Everything in a small desk vacuum hangs on this frame. Fan axis at x = y = 0, front at -y, heights from the desk.

Above:
- motor, 20.1 across, 15.1 over its flats, face at 30.3, 6.1 boss and shaft downward; cap screws at (±15.4, 0), height 40
- cell, 14.3 x 52, along x at y -16.4, height 38.45
- board screws at (±13, 26.5), height 33, and (±15.3, -26.6), height 42
- dome screws at radius 26.5, height 43, at 270°, 30°, 150°
- band, 80 across, at 26.3, its bore 78.1, with four keys 3 mm wide at 0°, 45°, 135° and 180°.

Below:
- impeller, 45 across, 22.4 to 27.9
- its cover's screws at radius 25.6, height 21.6, at 330°, 90°, 210°
- dirt cup: three lugs at dome-screw angles, to radius 31.4, undersides at 12, locking anticlockwise by 18°; bearing ring at 6.2; detent teeth at radius 33.6.

Screws: 2 mm tapping, 8 long; the dome's are 22 long and go up through their posts from below.

Exhaust leaves sideways below 23.4. Cup loads: 100 N push or pull, 3 N m. Yearly: 50,000.

With so many parts to line up, one ABS moulding keeps their positions in one tool. A deck from 28.9 to 30.3 separates fan and motor. On it a pocket 9.2 mm deep holds the motor; its flats take the reaction torque and a 6.2 mm bore centres the boss. Drafted posts rise or hang to each screw height.

Below the deck, a neck with six windows, each 19.5 mm wide at the top, lets the exhaust out. The legs between them end at 6.4, 0.2 above the cup's ring, and take a hard push. Three ledges inside the legs carry the lugs at 12, with end walls against the twist. Openings in the deck let steel reach the ledges' tops, so the mould needs no sideways movement.

A finger 8 mm wide and 1 mm thick hangs in a rear window. Its face at radius 34.3 overlaps the cup's teeth by 0.7 mm and clicks behind them.

The part in CadQuery (millimetres):

```python
"""Chassis."""

from math import atan2, cos, degrees, radians, sin, sqrt, tan
import cadquery as cq

BODY_R = 40
WALL = 1.2  # inner walls and ribs
DRAFT, PIN_DRAFT = 0.7, 0.55  # posts, ribs and pockets; cored holes
LEAD_IN, ROOT_FILLET = 0.3, 0.4
FRONT = 270  # bearing of the face, from +x
SHORT_SCREW = 8
PILOT_D, CLEAR_D, BOSS_D = 1.6, 2.3, 4.4
SEAT_Z = 6.2
HOOK_ANGLES = (FRONT, FRONT + 120, FRONT + 240)
LUG_Y1 = 2.2
LUG_Z = 12
LEDGE_R, LEDGE_HALF, HOOK_Z, STOP_H = 29.95, 4.9, 10.3, 2.4
RAMP_L = 2.4
RAMP_H = 0.8
TAIL_SLOPE = 0.75
HOOK_TAIL_H = 2.6
SEAT_PLAY = 0.2  # between the legs and the cup's ring, until a hand pushes
FINGER_ANGLE, FINGER_R, FINGER_T, FINGER_W, FINGER_Z = FRONT + 148, 34.3, 1, 8, 6.6
DETENT_LEAD_IN = 0.45
RING_Z, BAND_Z, RING_EDGE = 23.4, 26.3, 1
NECK_TOP_R, NECK_MID, NECK_R, WINDOW_Z = 37.1, (34.5, 20.3), 33.4, 18.6
WINDOW_ANGLES = [FRONT + side * a for a in (39, 92, 148) for side in (-1, 1)]
WINDOW_W, WINDOW_CORNER = 19.5, 0.8
LEG_Z, CHAMBER_R, TROUGH_Z = SEAT_Z + SEAT_PLAY, 31.7, 22.4
DECK_UNDER_Z, DECK_Z, DECK_R = 28.9, 30.3, 33.2
SPIGOT_IN_R = 37.75
SPIGOT_R = 38.75
SPIGOT_Z = 28.1
KEY_W, PLAY = 3, 0.15
KEY_ANGLES = [FRONT + side * a for a in (90, 135) for side in (-1, 1)]  # they clock the band and carry the twist of the hand that holds it
POCKET_TOP_Z = 39.5
DOME_POST_R, DOME_POST_D, DOME_POST_Z = 26.5, 4.6, 43
FAN_POST_R, FAN_POST_D = 25.6, 4.2  # outside the impeller
CAP_POST_X, CAP_Z = 15.4, 40
FORKS, FORK_GAP, FORK_Z = ((30.2, -5), (-27, 1)), 1.3, 41  # wire guides
MOTOR_D = 20.1
MOTOR_FLATS = 15.1
MOTOR_BOSS_D = 6.1
MOTOR_BOSS_H = 1.6
FAN_H = 5.5
FAN_GAP = 0.8
FAN_TOP_Z = DECK_Z - MOTOR_BOSS_H - FAN_GAP
FAN_Z = FAN_TOP_Z - FAN_H
COVER_TOP_Z = FAN_Z - FAN_GAP
CELL_D, CELL_L, CELL_Y, SADDLE_X, SADDLE_Z = 14.3, 52, -16.4, 17, 35.5
CELL_PAD, CELL_PAD_SQUEEZE = (24, 8, 1.5), 0.5
SADDLE_PLAY, CELL_STOP_L, CELL_STOP_Y = 0.3, 3, (-14.2, -11.7)  # the pad alone lifts the cell against the dome's ribs
CELL_Z = DECK_Z + CELL_PAD[2] - CELL_PAD_SQUEEZE + CELL_D / 2
BOARD_T = 1
MAIN_Z = 33
MAIN_HALF = 19.5
MAIN_REST_Y = 20.5
MAIN_SCREWS = ((-13, 26.5), (13, 26.5))
MAIN_PILOT_Z = MAIN_Z + BOARD_T - SHORT_SCREW - 0.8
EYE_BOARD_Z = 42
EYE_SCREWS = ((-15.3, -26.6), (15.3, -26.6))
MAIN_TOP_Z = MAIN_Z + BOARD_T


def polar(r, angle):
    return r * cos(radians(angle)), r * sin(radians(angle))


def lean(height, angle=DRAFT):
    return height * tan(radians(angle))


DOME_POSTS = [polar(DOME_POST_R, a) for a in HOOK_ANGLES]
FAN_POST_ANGLES = [a + 60 for a in HOOK_ANGLES]
FAN_POSTS = [polar(FAN_POST_R, a) for a in FAN_POST_ANGLES]
CAP_POSTS = [(-CAP_POST_X, 0), (CAP_POST_X, 0)]


def turn(part, angle):
    """The part, turned about the chassis axis."""
    return part.rotate((0, 0, 0), (0, 0, 1), angle)


def profile(*corners, plane="XZ"):
    """A section from corners (u, z)."""
    return cq.Workplane(plane).polyline(corners).close()


def post(at, d, root_z, tip_z, foot=0):
    """A drafted round post, d across at its tip, with a fillet of radius `foot` at its root."""
    root_r = d / 2 + lean(abs(tip_z - root_z))
    sunk_z = root_z + (-0.1 if tip_z > root_z else 0.1)
    root = [(0, sunk_z), (root_r + foot + 0.1, sunk_z), (root_r + foot + 0.1, root_z), (root_r, root_z)] if foot else [(0, root_z), (root_r, root_z)]
    solid = profile(*root, (d / 2, tip_z), (0, tip_z)).revolve()
    if foot:
        solid = solid.edges("%CIRCLE").filter(lambda e: abs(e.radius() - root_r) < 0.001).fillet(foot)
    return solid.translate((*at, 0))


def bore(at, d, mouth_z, end_z, draft=0, lead_in=LEAD_IN):
    """A hole, d across behind the lead-in at its mouth."""
    throat_z = mouth_z + (lead_in if end_z > mouth_z else -lead_in)
    end_r = d / 2 - lean(abs(end_z - throat_z), draft)
    solid = profile((0, mouth_z), (d / 2 + lead_in, mouth_z), (d / 2, throat_z), (end_r, end_z), (0, end_z)).revolve()
    return solid.translate((*at, 0))


def pilot(at, mouth_z, end_z):
    """The cored hole for a tapping screw."""
    return bore(at, PILOT_D, mouth_z, end_z, PIN_DRAFT)


def rib(at, size_x, size_y, root_z, tip_z):
    """A drafted rib, of that size at its tip."""
    grow = 2 * lean(abs(tip_z - root_z))
    return (
        cq.Workplane("XY", origin=(*at, root_z))
        .rect(size_x + grow, size_y + grow)
        .workplane(offset=tip_z - root_z)
        .rect(size_x, size_y)
        .loft(ruled=True)
    )


def arc_block(radial, side):
    """The part of a ring of section `radial` that lies at +x within the outline `side` (y, z)."""
    return profile(*radial).revolve().intersect(profile(*side, plane="YZ").extrude(BODY_R))


def can_outline(grow, z):
    """The motor's section, grown all round."""
    r, y = MOTOR_D / 2 + grow, MOTOR_FLATS / 2 + grow
    x = sqrt(r**2 - y**2)
    return (
        cq.Workplane("XY", origin=(0, 0, z))
        .moveTo(x, -y)
        .threePointArc((r, 0), (x, y))
        .lineTo(-x, y)
        .threePointArc((-r, 0), (-x, -y))
        .close()
    )


def ledge_opening():
    """The way through the deck for the steel that forms a ledge's top; it also vents the motor's room."""
    low, tail_z = LUG_Z - RAMP_H - 0.1, HOOK_Z + HOOK_TAIL_H + 0.4
    return arc_block([(LEDGE_R - 0.2, low), (CHAMBER_R + 0.05, low), (CHAMBER_R + 0.25, DECK_Z), (LEDGE_R - 0.8, DECK_Z)],
                     [(-LEDGE_HALF - 0.15, low), (LUG_Y1 - 0.7, low), (LEDGE_HALF + 0.15, tail_z), (LEDGE_HALF + 0.7, DECK_Z), (-LEDGE_HALF - 0.7, DECK_Z)])


def detent_finger():
    """It hangs from the neck at +x, outside the legs, and springs toward the axis."""
    root_z, inner_r, half = WINDOW_Z + 2.4, FINGER_R - FINGER_T, FINGER_W / 2
    grow = lean(root_z - FINGER_Z, PIN_DRAFT)
    finger = arc_block([(inner_r, FINGER_Z), (FINGER_R - DETENT_LEAD_IN, FINGER_Z), (FINGER_R, FINGER_Z + DETENT_LEAD_IN), (FINGER_R + grow, root_z), (inner_r - grow, root_z)],
                       [(-half, FINGER_Z), (half, FINGER_Z), (half + grow, root_z), (-half - grow, root_z)])
    return (
        finger.edges()
        .filter(lambda e: e.Length() > WINDOW_Z - FINGER_Z and abs(e.Center().y) > half and e.Center().x > FINGER_R - FINGER_T / 2)
        .fillet(LEAD_IN)  # the edges that the teeth ride over
    )


half, foot = WINDOW_W / 2, WINDOW_W / 2 + lean(WINDOW_Z - LEG_Z, 1.5)
window = (
    profile((-foot, LEG_Z), (foot, LEG_Z), (half, WINDOW_Z), (-half, WINDOW_Z), plane="YZ")
    .extrude(BODY_R)
    .edges("|X and >Z")
    .fillet(WINDOW_CORNER)
)
hook = arc_block([(LEDGE_R + LEAD_IN, HOOK_Z), (CHAMBER_R + 0.5, HOOK_Z), (CHAMBER_R + 0.5, LUG_Z + STOP_H), (LEDGE_R, LUG_Z + STOP_H), (LEDGE_R, HOOK_Z + LEAD_IN)],
                 [(-LEDGE_HALF, HOOK_Z), (LEDGE_HALF - HOOK_TAIL_H / TAIL_SLOPE, HOOK_Z), (LEDGE_HALF, HOOK_Z + HOOK_TAIL_H), (LEDGE_HALF, LUG_Z + STOP_H),
                  (LUG_Y1, LUG_Z + STOP_H), (LUG_Y1, LUG_Z), (-LEDGE_HALF + RAMP_L, LUG_Z), (-LEDGE_HALF, LUG_Z - RAMP_H)])
foot_r = CHAMBER_R + lean(HOOK_Z - LEG_Z)
flange_z, pocket_h = RING_Z + 1.4, POCKET_TOP_Z - DECK_Z
chassis = (
    cq.Workplane("XZ")
    .moveTo(NECK_R, WINDOW_Z)
    .threePointArc(NECK_MID, (NECK_TOP_R, RING_Z))
    .polyline([(BODY_R - 0.1, RING_Z), (BODY_R, BAND_Z), (SPIGOT_R, BAND_Z), (SPIGOT_R, SPIGOT_Z - LEAD_IN),
               (SPIGOT_R - LEAD_IN, SPIGOT_Z), (SPIGOT_IN_R, SPIGOT_Z), (SPIGOT_IN_R - 0.05, flange_z), (NECK_TOP_R - 0.6, flange_z),
               (DECK_R + 1.3, TROUGH_Z), (DECK_R + 0.1, TROUGH_Z), (DECK_R, DECK_Z), (0, DECK_Z), (0, DECK_UNDER_Z),
               (CHAMBER_R - lean(DECK_UNDER_Z - HOOK_Z), DECK_UNDER_Z), (foot_r, LEG_Z + LEAD_IN), (foot_r + LEAD_IN, LEG_Z),
               (NECK_R - 0.25, LEG_Z)], includeCurrent=True)
    .close()
    .revolve()
    .edges("%CIRCLE")
    .filter(lambda e: abs(e.Center().z - RING_Z) < 0.01 and e.radius() > NECK_TOP_R + 1)
    .fillet(RING_EDGE)
)
for angle in WINDOW_ANGLES:
    chassis = chassis.cut(turn(window, angle))
opening = ledge_opening()
for angle in HOOK_ANGLES:
    chassis = chassis.cut(turn(opening, angle)).union(turn(hook, angle))
chassis = chassis.union(turn(detent_finger(), FINGER_ANGLE))
key_slot = cq.Workplane("XY", origin=(SPIGOT_R, 0, BAND_Z)).box(4, KEY_W + 2 * PLAY, SPIGOT_Z - BAND_Z, centered=(True, True, False))
for angle in KEY_ANGLES:
    chassis = chassis.cut(turn(key_slot, angle))  # takes the band's keys

# Motor pocket, with the posts for its cap
pocket_mouth = cq.Solid.makeLoft(
    [can_outline(PLAY + LEAD_IN, POCKET_TOP_Z).val(), can_outline(PLAY + LEAD_IN - lean(1, 25), POCKET_TOP_Z - 1).val()], True
)
chassis = (
    chassis.union(can_outline(WALL + PLAY + lean(pocket_h), DECK_Z).extrude(pocket_h, taper=DRAFT))
    .union(rib((0, 0), 2 * CAP_POST_X, 1, DECK_Z, POCKET_TOP_Z - 2))
    .cut(can_outline(0.1, DECK_Z).extrude(pocket_h, taper=-DRAFT))
    .cut(cq.Workplane(obj=pocket_mouth))
    .cut(bore((0, 0), MOTOR_BOSS_D + 0.1, DECK_Z, DECK_UNDER_Z))
)
for at in CAP_POSTS:
    chassis = chassis.union(post(at, BOSS_D, DECK_Z, CAP_Z, ROOT_FILLET)).cut(pilot(at, CAP_Z, DECK_Z + 2))

# Cell cradle and wire guides
cell = cq.Workplane("YZ", origin=(0, CELL_Y, CELL_Z - SADDLE_PLAY)).circle(CELL_D / 2 + PLAY).extrude(CELL_L / 2, both=True)
for x in (-SADDLE_X, SADDLE_X):
    chassis = chassis.union(rib((x, CELL_Y - 1), WALL, CELL_D + 4, DECK_Z, SADDLE_Z).cut(cell))
for side in (-1, 1):
    for y in CELL_STOP_Y:
        chassis = chassis.union(rib((side * (CELL_L / 2 + 0.4 + CELL_STOP_L / 2), y), CELL_STOP_L, WALL, DECK_Z, SADDLE_Z))
    for x, y in FORKS:
        chassis = chassis.union(rib((x + side * (FORK_GAP + WALL + 0.3) / 2, y), WALL, 3, DECK_Z, FORK_Z))

# Rest, side guides and bosses for the main board
chassis = chassis.union(rib((0, MAIN_REST_Y), 2 * MAIN_HALF + 1, WALL, DECK_Z, MAIN_Z))
for side in (-1, 1):
    chassis = chassis.union(rib((side * (MAIN_HALF + 0.25 + WALL / 2), MAIN_REST_Y), WALL, 5, DECK_Z, MAIN_TOP_Z + 1))
for x, y in MAIN_SCREWS:  # the bosses go on under the deck, tied to the wall
    tie = rib((CHAMBER_R - 0.5, 0), 2, 3, DECK_UNDER_Z, MAIN_PILOT_Z - WALL)
    chassis = (
        chassis.union(post((x, y), BOSS_D, DECK_Z, MAIN_Z, ROOT_FILLET))
        .union(post((x, y), BOSS_D, DECK_UNDER_Z, MAIN_PILOT_Z - WALL))
        .union(turn(tie, degrees(atan2(y, x))))
        .cut(pilot((x, y), MAIN_Z, MAIN_PILOT_Z))
    )

# Posts up to the eye board and the dome, and down to the fan cover
for at in EYE_SCREWS:
    chassis = chassis.union(post(at, BOSS_D, DECK_Z, EYE_BOARD_Z)).cut(pilot(at, EYE_BOARD_Z, DECK_Z + 2))
for at in DOME_POSTS:
    chassis = chassis.union(post(at, DOME_POST_D, DECK_Z, DOME_POST_Z))
    chassis = chassis.cut(bore(at, CLEAR_D + 0.2, DECK_UNDER_Z, DOME_POST_Z, PIN_DRAFT, LEAD_IN / 2))
for at in FAN_POSTS:
    chassis = chassis.union(post(at, FAN_POST_D, DECK_UNDER_Z, COVER_TOP_Z, ROOT_FILLET)).cut(pilot(at, COVER_TOP_Z, DECK_UNDER_Z))

result = chassis
```
